- Job: closes the back of a servo motor and carries its cable outlet. Fitters take it off to reach the resolver, often by pulling on the outlet.
- Datum: rear end of the barrel, z = 0, rearward positive. The barrel is 76.2 outside, bore 73.
- Three hexagon pillars, 5.5 across flats, on radius 30.5 at 0°, 120° and 250°. Their tops lie at z = -5.5 and are tapped M3.
- Cable gland: M20 × 1.5, thread 6 long, 22 across flats, on radius 16 at 60°.
- Inside, a bundle of leads 8.5 mm thick lies in a loop on a plate whose rear face is at z = -17.5.
- The cap must press on the barrel's end, not on the pillars.
- Splashes and oil mist; about 105 °C.
- Needed: 1,000 a year.

The cap gets pulled 16 mm off its axis, so a short spigot would cock and jam. I give it a skirt 15 long in the 73 mm bore, with a groove for an O-ring. It is turned and hollowed from 6061-T6 bar, then drilled and tapped.

The end wall is 10 mm thick, 3 outside the barrel and 7 inside. That holds all 6 mm of the gland's thread and leaves 10.5 mm over the plate for the leads.

The pillars enter pockets 6.6 across and 2.5 deep, which clear their 6.35 mm corners. The pockets' floors stay 1 mm off the pillar tops, so the screws pull the cap onto the barrel. As the pillars are unevenly spaced, the cap goes on one way only. Counterbores 8 across and 4 deep sink each M3 head with a 1 mm sealing washer under it.

The model, in FreeCAD:

```python
"""Rear cap. z = 0 is the shoulder that the rear barrel bears on."""

import math
import FreeCAD as App
import Part
from FreeCAD import Vector

BODY_D = 76.2
CAP_RIM = 3
EDGE = 0.3
LEAD_IN = 0.5
REGISTER_D = 73  # the barrel's bore
SPIGOT_D = REGISTER_D - 0.04
CAP_SPIGOT_L, CAP_WALL = 15, 10  # the skirt keeps the cap square when it is drawn off by the gland
O_GROOVE_D, O_GROOVE_W, O_GROOVE_AT = 71.5, 1.5, 3  # from the shoulder
M3_HOLE = 3.4
PILLAR_R, PILLAR_ANGLES = 30.5, (0, 120, 250)  # uneven, so that the cap fits one way
CAP_POCKET_D, CAP_POCKET_DEPTH = 6.6, 2.5  # the pillars end 1 short of their floors
CAP_CBORE_D, CAP_CBORE_DEPTH = 8, 4
CUP_D = 69.6
GLAND_R, GLAND_ANGLE = 16, 60
GLAND_THREAD = 20


def polar(r, angle, z=0):
    return Vector(r * math.cos(math.radians(angle)), r * math.sin(math.radians(angle)), z)


def bore(d, place, length):
    return Part.makeCylinder(d / 2, length, place)


floor = CAP_RIM - CAP_WALL
section = [  # radius, z
    (0, floor),
    (CUP_D / 2, floor),
    (CUP_D / 2, -CAP_SPIGOT_L),
    (SPIGOT_D / 2 - LEAD_IN, -CAP_SPIGOT_L),
    (SPIGOT_D / 2, -CAP_SPIGOT_L + LEAD_IN),
    (SPIGOT_D / 2, -O_GROOVE_AT - O_GROOVE_W),
    (O_GROOVE_D / 2, -O_GROOVE_AT - O_GROOVE_W),
    (O_GROOVE_D / 2, -O_GROOVE_AT),
    (SPIGOT_D / 2, -O_GROOVE_AT),
    (SPIGOT_D / 2, 0),
    (BODY_D / 2, 0),
    (BODY_D / 2, CAP_RIM - LEAD_IN),
    (BODY_D / 2 - LEAD_IN, CAP_RIM),
    (0, CAP_RIM),
    (0, floor),
]
profile = Part.Face(Part.makePolygon([Vector(r, 0, z) for r, z in section]))
cap = profile.revolve(Vector(0, 0, 0), Vector(0, 0, 1), 360)

through = CAP_SPIGOT_L + CAP_RIM + 1
holes = [bore(GLAND_THREAD, polar(GLAND_R, GLAND_ANGLE, -CAP_SPIGOT_L), through)]
for a in PILLAR_ANGLES:
    holes.append(bore(M3_HOLE, polar(PILLAR_R, a, -CAP_SPIGOT_L), through))
    holes.append(bore(CAP_CBORE_D, polar(PILLAR_R, a, CAP_RIM - CAP_CBORE_DEPTH), CAP_CBORE_DEPTH + 1))
    holes.append(bore(CAP_POCKET_D, polar(PILLAR_R, a, floor), CAP_POCKET_DEPTH))
    holes.append(Part.makeCone(CAP_POCKET_D / 2 + EDGE, CAP_POCKET_D / 2, EDGE, polar(PILLAR_R, a, floor)))
for hole in holes:
    cap = cap.cut(hole)

result = cap.removeSplitter()
Part.show(result)
```
